- Passes the drive between two neighbouring wheel axles of a pipe crawler, so that both turn the same way.
- Axle gears: module 2, 28 teeth, 20° pressure angle, 8 wide. Their axles are 112 apart, and the idler's pin stands midway.
- Pin: 10 in diameter, with 8.2 between its shoulder and its circlip. A bronze bush 10 × 12 × 8 runs on it.
- The gears lie 26 to 34 from the vehicle's centre plane.
- Hull pocket below the pin: 42 long, centred under it; its rim is 25 and its floor 32 below the pin's axis. Its side wall is 35 from the centre plane, with corners of radius 8.5 in plan.
- Worst load: 8 N m through the one gear, at up to 104 rpm, in both directions. Greased, inside a sealed hull.
- 600 a year.

Half of 112 is 56, which is the pitch diameter of a module 2 gear with 28 teeth. The idler therefore has the same teeth as its neighbours, and one hob cuts them all.

At 8 N m the tooth force is 8 / 0.028 = 286 N. That bends an 8 mm wide tooth with about 50 MPa, so 42CrMo4 has ample reserve. The two meshes together load the bush with 571 N, or 7 MPa.

The blank is turned, then hobbed with its teeth 0.1 thinner than half the pitch. The axle gears' teeth are thinned alike, so each mesh has 0.2 backlash. The bore is 12 for the pressed bush, with a small lead-in on one face.

The tips have a 1 × 45° chamfer on both faces, and the pocket is why. At its rim, the gear's outer face would reach 16.6 to each side of the pin, where the round corner leaves 16.5. With the chamfer that face reaches only 14.7.

CAD program (build123d, mm):

```python
"""Idler."""

import math
from build123d import *

BACKLASH = 0.1
GEAR_M = 2
GEAR_Z = 28
GEAR_IN = 26
GEAR_OUT = 34
GEAR_D, GEAR_EDGE = GEAR_M * (GEAR_Z + 2), 1  # the tips' chamfer takes them clear of the round corners between the hull's ribs
Z = Vector(0, 0, 1)
BASE = (Align.CENTER, Align.CENTER, Align.MIN)
CUT, KEEP = Mode.SUBTRACT, Mode.INTERSECT


def polar(r, degrees):
    return r * math.cos(math.radians(degrees)), r * math.sin(math.radians(degrees))


def outline(*corners):
    """A polygon; a corner's third number is its radius."""
    with BuildSketch() as sketch:
        with BuildLine():
            Polyline(*[c[:2] for c in corners], close=True)
        make_face()
        for c in corners:
            if len(c) > 2:
                fillet(sketch.vertices().sort_by_distance((*c[:2], 0))[0], c[2])
    return Sketch([f if f.normal_at().Z > 0 else -f for f in sketch.faces()])


def pad(plane, shape, amount, mode=Mode.ADD):
    """Extrudes a flat shape from a plane, along the plane's normal."""
    extrude(plane * shape, amount, dir=plane.z_dir, mode=mode)


def turned(*corners, mode=Mode.ADD, plane=Plane.XY):
    """Revolves (diameter, z) corners about the plane's normal; a corner's third number is its chamfer."""
    points = []
    for before, c, after in zip(corners[-1:] + corners[:-1], corners, corners[1:] + corners[:1]):
        here = Vector(c[0] / 2, c[1])
        points += [tuple(here + (Vector(n[0] / 2, n[1]) - here).normalized() * c[2])[:2] for n in (before, after)] if len(c) > 2 else [(here.X, here.Y)]
    revolve(plane * (Plane.XZ * outline(*points)), Axis(plane.origin, plane.z_dir), mode=mode)


def holes(points, along, *steps, sink=0):
    """Holes from those points: steps of (diameter, depth), and a 90 degree countersink of diameter sink."""
    with Locations(*[Plane(p, z_dir=along) for p in points]):
        for d, depth in steps:
            Cylinder(d / 2, depth, align=BASE, mode=CUT)
        if sink:
            Cone(sink / 2, steps[0][0] / 2, (sink - steps[0][0]) / 2, align=BASE, mode=CUT)


def flank(m, z, backlash, r):
    """Half the angle that an involute tooth of 20 degrees spans at radius r."""
    involute = lambda a: math.tan(a) - a
    base = m * z / 2 * math.cos(math.radians(20))
    return math.degrees((math.pi * m / 2 - backlash) / (m * z) + involute(math.radians(20)) - involute(math.acos(min(base / r, 1))))


def teeth(m, z, backlash):
    """A spur gear's outline, with a tooth on +x."""
    root, tip = m * (z / 2 - 1.25), m * (z / 2 + 1)
    low = max(root, m * z / 2 * math.cos(math.radians(20)))
    edges = []
    for k in range(z):
        at = lambda r, way, k=k: polar(r, 360 * k / z + way * flank(m, z, backlash, r))
        for way in (-1, 1):
            edges.append(Edge.make_three_point_arc(at(low, way), at((low + tip) / 2, way), at(tip, way)))
            if low > root:
                edges.append(Edge.make_line(at(root, way), at(low, way)))
        edges.append(Edge.make_three_point_arc(at(tip, -1), at(tip, 0), at(tip, 1)))
        edges.append(Edge.make_three_point_arc(at(root, 1), polar(root, 360 * (k + 0.5) / z), at(root, -1, k + 1)))
    face = Face(Wire(edges))
    return Sketch([face if face.normal_at().Z > 0 else -face])


def train_teeth():
    """The toothed disc of an axle gear or idler, its tips chamfered on both faces."""
    pad(Plane.XY.offset(GEAR_IN), teeth(GEAR_M, GEAR_Z, BACKLASH), GEAR_OUT - GEAR_IN)
    turned((0, GEAR_IN), *[(GEAR_D + 2 * GEAR_EDGE, z, 2 * GEAR_EDGE) for z in (GEAR_IN, GEAR_OUT)], (0, GEAR_OUT), mode=KEEP)


with BuildPart() as gear:
    train_teeth()
    holes([(0, 0, GEAR_IN)], Z, (12, 8), sink=12.6)

result = gear.part
```
